Technicians reach the soldering robot's motor drivers through an opening in its deck. We need the lid, 200 a year.

The deck is 2 mm steel. The opening is 138 mm wide and 355 mm long, with 5 mm corner radii. Along both long sides a flange, level with the deck's underside, reaches 8 mm into the opening; the short sides have no support. A 2 mm rubber mat lies over deck and lid, and must not show a step. The mat also keeps the lid down.

Someone may lean on the middle with 200 N. The lid has to come out straight upward, with nothing to grip at its edges. Deck and lid are both painted, about 0.07 mm on each face.

Since the flanges lie at the deck's underside, a lid as thick as the deck ends flush under the mat. That makes it 2 mm DC01 sheet, laser cut flat and powder coated.

The thickness also carries the hand. Between the flanges the span is 122 mm, so 200 N at the middle gives 6.1 N m. If a strip as long as the span shares it, the stress is 75 MPa. A 1.5 mm lid would reach 133 MPa, close to where this steel may yield, and would leave a step.

The outline is 137 x 354 mm, which leaves 0.5 mm all round for paint and for lifting out. Each long edge still rests on 7.5 mm of flange. The corners repeat the 5 mm radius.

A 10 mm hole, 15 mm from the front edge, takes a hook. With the mat over it and flanges under it, the lid needs no screws.

The model, in build123d:

```python
"""Deck hatch."""

from build123d import *

HERE = Location()
CUT = Mode.SUBTRACT


def about(size, middle=0):
    return (middle - size / 2, middle + size / 2)


def mid(span):
    return (span[0] + span[1]) / 2


def size(span):
    return abs(span[1] - span[0])


SHEET = 2
DECK = 138
HATCH_X, HATCH_Y, HATCH_PLAY = about(138), (-180, 175), 0.5  # over the low-voltage units only


def disc(d, z, at=(0, 0), mode=Mode.ADD):
    with Locations((*at, mid(z))):
        Cylinder(d / 2, size(z), mode=mode)


def prism(sketch, axis, span, mode=Mode.ADD, at=HERE):
    """Extrudes a sketch drawn in (y, z), (x, z) or (x, y) along x, y or z."""
    plane = {"x": Plane.YZ.offset(min(span)), "y": Plane.XZ.offset(-max(span)), "z": Plane.XY.offset(min(span))}[axis]
    plane = Plane(at * plane.location)
    extrude(plane * sketch, size(span), dir=plane.z_dir, mode=mode)


def panel(u, v, radius=0):
    with BuildSketch() as sketch:
        with Locations((mid(u), mid(v))):
            RectangleRounded(size(u), size(v), radius) if radius else Rectangle(size(u), size(v))
    return sketch.sketch


x, y = (about(size(span) - 2 * HATCH_PLAY, mid(span)) for span in (HATCH_X, HATCH_Y))
with BuildPart() as part:
    prism(panel(x, y, 5), "z", (DECK - SHEET, DECK))
    disc(10, (DECK - SHEET, DECK), (0, y[0] + 15), CUT)

result = part.part
```
